Sixty covers a year are needed to keep rain, sun and spray mist off the electronics on top of a drone's hub. The cover sits over a flat octagonal deck, 336 mm across flats with corners at 0°, 45° and so on, and is held by M3 screws on four posts, 30 mm high and 112 mm from the centre at 22.5°, 112.5°, 202.5° and 292.5°; a round mast foot, 27 mm across, rises through its middle and is sealed by a rubber grommet for a 32 mm hole in a 1.5 mm panel. Equipment under it is up to 25 mm high within 70 mm of the centre and 12 mm high out to 135 mm, and the cover must lift straight up for service.

A wide, shallow shell at 60 a year suits vacuum forming over one simple male tool. ASA stands up to sunlight, and 1.5 mm sheet fits the grommet.

The sides slope from 332 mm across flats at the rim to 280 mm at the top, about 40° from upright. That releases the part from the tool and still clears the equipment. Corners of 40 mm and a 16 mm top edge keep the sheet from thinning sharply; I allow for 1.2 mm left on the slopes.

The shell is 31.2 mm high. Its flat top rests on the 30 mm posts, so the rim hangs 0.3 mm clear of the deck and the screws don't bend it. The flat reaches about 132 mm from the centre, well past the screws at 112 mm.

The 32 mm centre hole and four 3.4 mm screw holes are drilled in a jig after forming.

CAD program (CadQuery, mm):

```python
"""Lid; z = 0 is its rim, which hangs 0.3 above the deck."""

import math
import cadquery as cq

M3_CLEAR = 3.4
ARMS = 8
ARM_PITCH = 360 / ARMS
LID_FLATS, LID_H, LID_T, LID_CORNER, LID_EDGE, LID_HOLE = (166, 140), 31.2, 1.5, 40, 16, 32
LID_THINNING = 0.8  # what forming leaves of the sheet on the slopes
LID_POST_R = 112

BETWEEN = [math.radians((k + 0.5) * ARM_PITCH) for k in range(ARMS)]
LID_BOLTS = [(LID_POST_R * math.cos(b), LID_POST_R * math.sin(b)) for b in BETWEEN[::2]]


def lid_body(wall=0):
    lean = math.atan2(LID_FLATS[0] - LID_FLATS[1], LID_H)
    foot = LID_FLATS[0] - LID_THINNING * wall / math.cos(lean)
    top = LID_H - wall
    across_corners = 2 / math.cos(math.pi / ARMS)
    return (
        cq.Workplane("XY")
        .polygon(ARMS, foot * across_corners)
        .workplane(offset=top)
        .polygon(ARMS, (foot - top * math.tan(lean)) * across_corners)
        .loft(ruled=True)
        .edges()
        .filter(lambda e: 1 < e.Center().z < top - 1)
        .fillet(LID_CORNER - wall)
        .faces(">Z")
        .edges()
        .fillet(LID_EDGE - wall)
    )


lid = (
    lid_body()
    .cut(lid_body(LID_T))
    .faces(">Z")
    .workplane(origin=(0, 0, LID_H))
    .hole(LID_HOLE)
    .pushPoints(LID_BOLTS)
    .hole(M3_CLEAR)
)

result = lid
```
